We want a cold cathode for a sealed helium-neon laser tube that runs day and night at 3.5 mA. The datum is the inner face of the tube's front end plate.

It is carried at its front end only, by an aluminium cap that also feeds the current. The cap's shoulder is at 21.5 mm. From there a 21.7 mm spigot runs to 26 mm, with a groove 20.4 mm across from 22.5 to 24.5 mm.

The discharge comes out of a port in the central glass rod at 32.5 mm and should end on the inside of your part. The rod with its heater is 12.5 mm across, and two heater pins beside it reach 8.3 mm from the axis. Around everything is glass with a 27 mm bore, which starts to narrow at 95 mm.

Sputtered metal would spoil the gas and the mirrors. Expect 15 g in transport. Plan for 1,000 a year.

A cold cathode needs a large surface that ions do not wear away. Aluminium with an oxide skin provides it, and the skin is formed later, inside the closed tube. The shape is a plain cylinder, so I saw drawn 6061 tube to length and tumble off the burrs.

The tube is 24 mm outside and 22 mm inside. That leaves 1.5 mm to the glass and 2.7 mm to the heater's pins. It slips over the cap's spigot with 0.3 mm play, and its 1 mm wall is crimped into the groove.

At 50 mm long it surrounds the discharge port, which lies 11 mm from its front end. Beyond the spigot, 45.5 mm of bore is exposed: π × 2.2 × 4.55 = 31 cm², so the current spreads to about 0.11 mA/cm². The rear end stays 23 mm short of where the glass narrows.

The part weighs 10 g, so 15 g puts only 0.010 × 147 = 1.5 N on the crimp.

The part in FreeCAD (millimetres):

```python
"""Cathode. z runs rearward from its front end, which sits against the cap's shoulder, 21.5 from the end plate's inner face."""

import FreeCAD as App
import Part
from FreeCAD import Vector

CATHODE_D, CATHODE_BORE, CATHODE_LENGTH = 24, 22, 50

outside = Part.makeCylinder(CATHODE_D / 2, CATHODE_LENGTH)
bore = Part.makeCylinder(CATHODE_BORE / 2, CATHODE_LENGTH)

result = outside.cut(bore)
Part.show(result)
```
